- Steadies the lower end of a vertical ball screw and stops the lift at the bottom of its stroke.
- Datum: screw axis at x = y = 0; z = 0 at the bearing's upper face.
- Bearing: 688, 8 x 16 x 5 mm. The screw is held axially at its upper end, 160 mm higher, so this end must be free to grow.
- An upright back plate, 8 mm thick, has its front face at y = 43. It ends below at z = -10 and can be drilled and dowelled from behind.
- The lift's rail, 15 mm wide, stands on the back plate's front at x = 0 and reaches down to z = 1. At the bottom of the stroke the lift's slide and rail blocks, within x = ±24 and behind y = 19, come down to z = 3.
- Two rubber buffers, 10 mm in diameter and 10 mm high with M4 studs, stand at x = ±22, y = 13. The lift lands on them with up to 650 N.
- A cover limits the room to x = ±45.5 and y = -33.5.
- Temperature 10 to 35 °C. Make 200 a year.

Two loads meet here: a light radial one from the screw, and 650 N on the buffers, 30 mm in front of the back plate. The second gives 19,500 N mm. On a plain 10 mm plate, one row of two screws at mid-height would carry 1.95 kN each. Low heels raise the back to 17 mm and give room for two rows of M4 threads 9 mm apart, which brings the upper screws down to about 0.7 kN.

The buffers are of polyurethane rubber, 95 Shore A. When the lift touches them, its slide and rail blocks are only 3 mm above the plate, and about 0.3 kN presses a pair in common 60 Shore A rubber that far; at 650 N the lift would strike the plate. In polyurethane, 325 N on 78.5 mm² is 4.1 MPa, which at a modulus of some 44 MPa presses them by about 1 mm and leaves 2 mm free.

The bearing's seat is bored to 16.02 mm, a sliding fit, and is 6 mm deep for a 5 mm bearing. The free millimetre is far more than the screw's growth, which stays below 0.1 mm. A 14 mm hole below leaves a shoulder.

Two dowel holes 40 mm apart are reamed with the back plate, so the seat lines up sideways with the upper bearing. Front to back, the 43 mm from the seat's axis to the back face does this; mill both in one set-up, to ±0.02 mm. The part is milled from a 6061-T6 block in two set-ups; the back's threads follow in a jig.

The model, in CadQuery:

```python
"""Z foot plate. The brief's datum lies at x = 0, y = 88, z = 9 here: the screw's axis, at the bearing's upper face."""

import cadquery as cq

PITCH = {3: 0.5, 4: 0.7, 5: 0.8, 6: 1.0, 8: 1.25}  # ISO 261 coarse
PLATE = 8
LEAD_IN = 0.5
SEAT_G7 = 0.02
DOWEL_L = {3: 10, 4: 12, 6: 12}
SIDES = (-1, 1)

MGN15_TOP = 16  # MGN15 rail, MGN15C block
MOTOR_W = 57
SEAT_H = 12
CARRIAGE_Z = SEAT_H + MGN15_TOP
CARRIAGE_TOP = CARRIAGE_Z + PLATE
RISER = (80, 12, 24)
RISER_TOP, COVER_Z = CARRIAGE_TOP + RISER[2], 49
SCREW_BEARING = (8, 16, 5, 10.6)
SCREW_SEAT, END_FLOAT = SCREW_BEARING[1] + SEAT_G7, 1  # the ball screw's tail bearing slides in its seat
BIT_Y = 430
BEAM_FRONT = 580
BEAM_Y = BEAM_FRONT + COVER_Z
BACK_Y = BEAM_Y - RISER_TOP - BIT_Y
Z_RAIL_Y = BACK_Y - PLATE
SLIDE_Y = Z_RAIL_Y - MGN15_TOP - PLATE
SCREW_Y = 88
SHELF_W = 88
SHELF_FRONT = SCREW_Y - MOTOR_W / 2
HEEL_W, HEEL_D, HEEL_EDGE = 11, 26, 4  # two heels at the back, each with two screws, one above the other
FOOT_PLATE_Z = (-1, 9)
HEEL_H, FOOT_PINS = 17, 40
LOW_BUFFERS = [(side * 22, SLIDE_Y - 6) for side in SIDES]

bottom, top = FOOT_PLATE_Z
width = SCREW_BEARING[2]


def back_holes(d, depth, along, across, z):
    """Holes from the back face: two columns, and two rows if across is given, centred on height z."""
    rows = 2 if across else 1
    return (
        cq.Workplane("XZ", origin=(0, Z_RAIL_Y, z))
        .rarray(along, across or 1, 2, rows)
        .circle(d / 2)
        .extrude(depth)
    )


# The blank, with its heels
plate = (
    cq.Workplane("XY", origin=(0, SHELF_FRONT, bottom))
    .box(SHELF_W, Z_RAIL_Y - SHELF_FRONT, top - bottom, centered=(True, False, False))
    .edges("|Z and <Y")
    .fillet(3)
)
heels = (
    cq.Workplane("XY", origin=(0, Z_RAIL_Y - HEEL_D / 2, top))
    .rarray(SHELF_W - HEEL_W, 1, 2, 1)
    .rect(HEEL_W, HEEL_D)
    .extrude(bottom + HEEL_H - top)
)
plate = plate.union(heels)

# Tapped holes for M4 x 16 screws, two pitches past the tip, drilled three pitches deeper at the core size
thread = 16 - PLATE + 2 * PITCH[4]
rows = (SHELF_W - HEEL_W, HEEL_H - 2 * HEEL_EDGE, bottom + HEEL_H / 2)
plate = plate.cut(back_holes(4, thread, *rows))
plate = plate.cut(back_holes(round(4 - PITCH[4], 1), thread + 3 * PITCH[4], *rows))

# Dowel holes, reamed past the pin's end
plate = plate.cut(back_holes(4, DOWEL_L[4] + 2 - 6, FOOT_PINS, 0, (bottom + top) / 2))

# The bearing's seat, with its lead-in
plate = (
    plate.copyWorkplane(cq.Workplane("XY", origin=(0, SCREW_Y, top)))
    .cboreHole(SCREW_BEARING[1] - 2, SCREW_SEAT, width + END_FLOAT)
    .edges(cq.selectors.NearestToPointSelector((0, SCREW_Y, top)))
    .chamfer(LEAD_IN)
)

# for the M4 studs of the buffers: polyurethane, 95 Shore A
plate = (
    plate.copyWorkplane(cq.Workplane("XY", origin=(0, 0, top)))
    .pushPoints(LOW_BUFFERS)
    .hole(4)
)

result = plate
```
